- Hangs one side of a drone's tilting camera head from the belly, is that side's bearing, and holds the output of the servo inside the head, so that the head turns.
- Datum: tilt axis at the head's centre plane; x to the rear, y up, z outboard.
- Head: side wall between z 11.7 and 12.7 at the axis, with a 6.65 mm hole there; higher up the head reaches z 13.3. It turns 90 degrees.
- Servo output: 15-tooth spline, 3.9 mm across, from z 8.8 to 11.8, with a hole for a 1.4 mm screw in its end. Stall torque 25 mN·m.
- Belly: two round bosses, 4.4 mm across, ending at y 18.5, at x 13 and 21, z 13, for 1.7 mm screws from below.
- The head weighs about 10 g; landings reach ten times that.
- 100,000 a year.

Loads are small: about 0.5 N on this side in a hard landing, and 25 / 1.95 = 13 N round the spline at stall. A moulded ABS piece does it without a separate bearing or servo horn.

A hollow journal, 6.3 mm across at its tip, enters the head's hole with 0.2 to 0.3 mm of play and takes over in a hard landing, before the servo's shaft bends far. Inside its end a splined socket grips the output over 2.5 mm. One 1.4 mm screw, sunk from outside, holds them together.

Round the journal a 17.4 mm ring and a 14.4 mm knuckle cover the joint. Both are hollow with walls near 1 mm, to avoid sink marks.

A 2 mm thick arm leads up and back to a 2.4 mm foot, which turns inward under the belly's bosses. The bosses enter the foot by 0.6 mm in 4.6 mm recesses, so they locate the yoke and the two screws only clamp it.

The part in build123d (millimetres):

```python
"""Left yoke."""

import functools
import math
from build123d import *

WALL = 1.0
DRAFT = 0.6
BIG, SMALL, MACHINE = 1.7, 1.4, 1.6  # thread-forming screws, and M1.6
CLEAR = {BIG: 1.9, SMALL: 1.6, MACHINE: 1.8}
WELL = {BIG: 3.5, SMALL: 3.0, MACHINE: 3.5}  # counterbores
PILOT_PLAY = 0.2
RAIL_X = 13
TILT_Y = -13
TILT_Z = 30
SPLINE_D, SPLINE_ROOT, SPLINE_TEETH, SPLINE_X = 3.9, 3.4, 15, (8.8, 11.8)  # A15T servo spline
JOURNAL_D = 6.4
RING_D, RING_FROM, RING_TO, KNUCKLE_D, KNUCKLE_TO = 17.4, 14, 19.5, 14.4, 24.5
YOKE_Z, YOKE_FOOT, YOKE_THICK, YOKE_SCREW_Y = 48.5, 2.4, 2, (0, 8)
YOKE_BOSS, YOKE_PILOT, YOKE_END = 4.4, 0.6, 3.6  # the belly's bosses enter each foot
YOKE_TOP = YOKE_Z + YOKE_PILOT
UP = (Align.CENTER, Align.CENTER, Align.MIN)


def tan(degrees):
    return math.tan(math.radians(degrees))


def peg(d, tip, root, mode=Mode.ADD):
    """A drafted round feature, d across at the height tip and wider at the height root."""
    high = abs(root - tip)
    with Locations(Plane((0, 0, tip), x_dir=(0, 1, 0), z_dir=(0, 0, root - tip))):
        Cone(d / 2, d / 2 + high * tan(DRAFT), high, align=UP, mode=mode)


def rod(d, low, high, mode=Mode.ADD):
    with Locations((0, 0, min(low, high))):
        Cylinder(d / 2, abs(high - low), align=UP, mode=mode)


def bore(d, low, high):
    rod(d, low, high, Mode.SUBTRACT)


def seat(d, mouth, floor, lead_in=0.3):
    """A round hole with a chamfered mouth."""
    with Locations(Plane((0, 0, mouth), x_dir=(0, 1, 0), z_dir=(0, 0, floor - mouth))):
        Cylinder(d / 2, abs(floor - mouth), align=UP, mode=Mode.SUBTRACT)
        Cone(d / 2 + lead_in, d / 2, lead_in, align=UP, mode=Mode.SUBTRACT)


def straight(outline, low, high, mode=Mode.ADD):
    extrude(Pos(0, 0, low) * outline, high - low, dir=(0, 0, 1), mode=mode)


def spline_outline(play=0):
    with BuildSketch(mode=Mode.PRIVATE) as outline:
        tip, root, pitch = (SPLINE_D + play) / 2, (SPLINE_ROOT + play) / 2, 360 / SPLINE_TEETH
        tooth = ((root, -0.4), (tip, -0.1), (tip, 0.1), (root, 0.4))  # radius, share of the pitch
        Polygon(*[Vector(radius, 0).rotate(Axis.Z, (k + share) * pitch) for k in range(SPLINE_TEETH) for radius, share in tooth], align=None)
    return outline.sketch


@functools.cache
def make_left_yoke():
    """One side of the gimbal, from the tilt axis: X to the rear, Y up, Z outboard."""
    top, (near, far) = YOKE_TOP - TILT_Z, (y - TILT_Y for y in YOKE_SCREW_Y)
    mouth = SPLINE_X[0] + 0.5
    with BuildSketch() as arm:
        Polygon((3, -5), (far + YOKE_END, top - 5), (far + YOKE_END, top), (near - YOKE_END, top), (near - YOKE_END, top - 4), (-1, 5), align=None)
        fillet(arm.vertices().filter_by_position(Axis.Y, top - 6, top - 3), 3)
    with BuildPart() as yoke:
        peg(KNUCKLE_D, KNUCKLE_TO, RING_TO)
        fillet(yoke.edges().group_by(Axis.Z)[-1], 1)
        peg(RING_D, RING_FROM, RING_TO)
        straight(arm.sketch, RING_TO, RING_TO + YOKE_THICK)
        with BuildSketch(Plane.XY.offset(RING_TO)):
            with Locations(((near + far) / 2, top)):
                Rectangle(far - near + 2 * YOKE_END, YOKE_FOOT + 0.07, align=(Align.CENTER, Align.MAX))
        with BuildSketch(Plane.XY.offset(RAIL_X - YOKE_END)):
            with Locations(((near + far) / 2, top)):
                Rectangle(far - near + 2 * YOKE_END - 0.4, YOKE_FOOT - 0.03, align=(Align.CENTER, Align.MAX))
        loft()
        peg(RING_D - 2 * WALL - 0.1, RING_TO - WALL, RING_FROM, Mode.SUBTRACT)
        peg(KNUCKLE_D - 2 * WALL, KNUCKLE_TO - WALL, RING_TO - WALL, Mode.SUBTRACT)
        peg(JOURNAL_D - 0.08, mouth, KNUCKLE_TO - WALL)
        chamfer(yoke.edges().group_by(Axis.Z)[0], 0.4)
        straight(spline_outline(0.06), mouth, SPLINE_X[1], Mode.SUBTRACT)
        bore(CLEAR[SMALL], mouth, KNUCKLE_TO)
        peg(WELL[SMALL] + 0.4, SPLINE_X[1] + WALL, KNUCKLE_TO, Mode.SUBTRACT)
        with Locations(*[Location((x, top, RAIL_X), (90, 0, 0)) for x in (near, far)]):
            bore(CLEAR[BIG], 0, YOKE_FOOT + 1)
            seat(YOKE_BOSS + PILOT_PLAY, 0, YOKE_PILOT, 0.25)
    return yoke.part


result = make_left_yoke()
```
